- Each pole of a breaker has one arm that carries 250 A for years, and 35 kA for milliseconds, to a moving contact.
- Datum: its 5 mm pivot pin in an insulating crossbar, contacts closed.
- Contact tip: 16 x 8 x 3 mm, brazed on, facing back. Its seat is 87 mm above and 8 mm in front of the pin, parallel to the upright fixed bar.
- Fixed bar: starts 68 mm above the pin, front face 2 mm in front of it.
- Crossbar slot: 8.4 mm at its narrowest. Its floor lies 12.5 mm in front of the pin, from 19 mm below it to 9 mm above, and must stop the arm when open. Closing turns the arm 3 degrees off this stop. The crossbar is moulded BMC, and a 7 mm cored hole opens in the slot's floor, centred 11 mm below the pin.
- Spring: 12 mm across, pushes back 45 mm above the pin; 68 N at the tip.
- Two braids, welded to the flanks 48 mm above the pin.
- 18,000 a year.

Current enters from the braids 48 mm up and leaves at the tip, so the pivot carries none. That upper stretch sets the section. I blank the arm from 8 mm ETP copper, 16 mm deep, and silver-plate it.

The fixed bar stands in the way of a straight arm, so the head steps forward. The step narrows to about 12 mm, where the current is 250 / (12 x 8) = 2.6 A/mm².

The tip's seat is set 3 degrees to the body. On closing, the head gives way forward by that much against the spring, and the tips then meet flat. Blanking leaves an edge of this thickness tapered by some 0.4 mm, too much for a brazed joint, so the seat is blanked 0.5 mm full and milled square.

Below the pin, a heel stands 4.5 mm proud of the front edge. With the contacts open the spring presses it on the slot's floor, which stops the arm without another part. Blanking tapers the heel's flat as well, and it would bear on one side only, so it too is blanked 0.5 mm full and milled square. The floor's cored hole sets the radius of the heel's lower front corner. With 4 mm, the flat would be only 1.2 mm long and bear on about 3.6 mm² beside the hole. The spring would load it with up to 68 x 87 / 13.5 = 440 N, or 120 MPa, which leaves BMC little in hand under repeated blows. So the corner has 2 mm: the flat is 3.2 mm long and reaches 1.5 mm past the hole, and about 18 mm² carry up to 68 x 87 / 14.8 = 400 N, or 22 MPa. The front edge is straight where the spring sits, and the flanks are flat for welding.

The 5.1 mm pivot hole is too small to punch through 8 mm copper, so it is drilled.

CAD program (CadQuery, mm):

```python
"""Moving arm, lying on one flank: the pivot pin is at the origin, x runs up the arm and y to the front.

It is drawn as it rests on the slot's floor; closing turns it 3 degrees about the pin, from x toward y.
"""

from math import cos, radians, sin
import cadquery as cq

BAR_Y = 116
CONTACT_Z = 260
TIP_T = 3
PIVOT_Y, PIVOT_Z = 52, 184
WIPE = 3
CROSSBAR = (-22, -38)
ARM_T = 8
ARM_HALF = 8
ARM_PIVOT = (11, -28)
ARM_HOLE = 5.1
SLOT_FLOOR = -15.5


def turned(point, angle, about=(0, 0)):
    """The point turned about the origin, then moved to about."""
    c, s = cos(radians(angle)), sin(radians(angle))
    return (about[0] + c * point[0] - s * point[1], about[1] + s * point[0] + c * point[1], *point[2:])


TIP_SEAT = (CONTACT_Z - PIVOT_Z - CROSSBAR[0] - ARM_PIVOT[0], PIVOT_Y - BAR_Y + 2 * TIP_T - CROSSBAR[1] - ARM_PIVOT[1])
ARM = [(-18, -ARM_HALF, 7), (57, -ARM_HALF, 8),
       *[turned((TIP_SEAT[0] + u, TIP_SEAT[1] + v, r), -WIPE) for u, v, r in ((-17, 0, 8), (10, 0, 4), (15, 9, 4), (8, 16, 4), (-23, 16, 8))],
       (58, ARM_HALF, 6), (-7, ARM_HALF, 4), (-11, SLOT_FLOOR - ARM_PIVOT[1], 4), (-18, SLOT_FLOOR - ARM_PIVOT[1], 2)]  # the heel's flat reaches past the hole in the slot's floor

arm = cq.Workplane("XY").polyline([c[:2] for c in ARM]).close().extrude(ARM_T)
for x, y, r in ARM:
    arm = arm.edges("|Z").edges(cq.selectors.NearestToPointSelector((x, y, ARM_T / 2))).fillet(r)

result = arm.faces(">Z").workplane(origin=(0, 0, 0)).hole(ARM_HOLE)
```
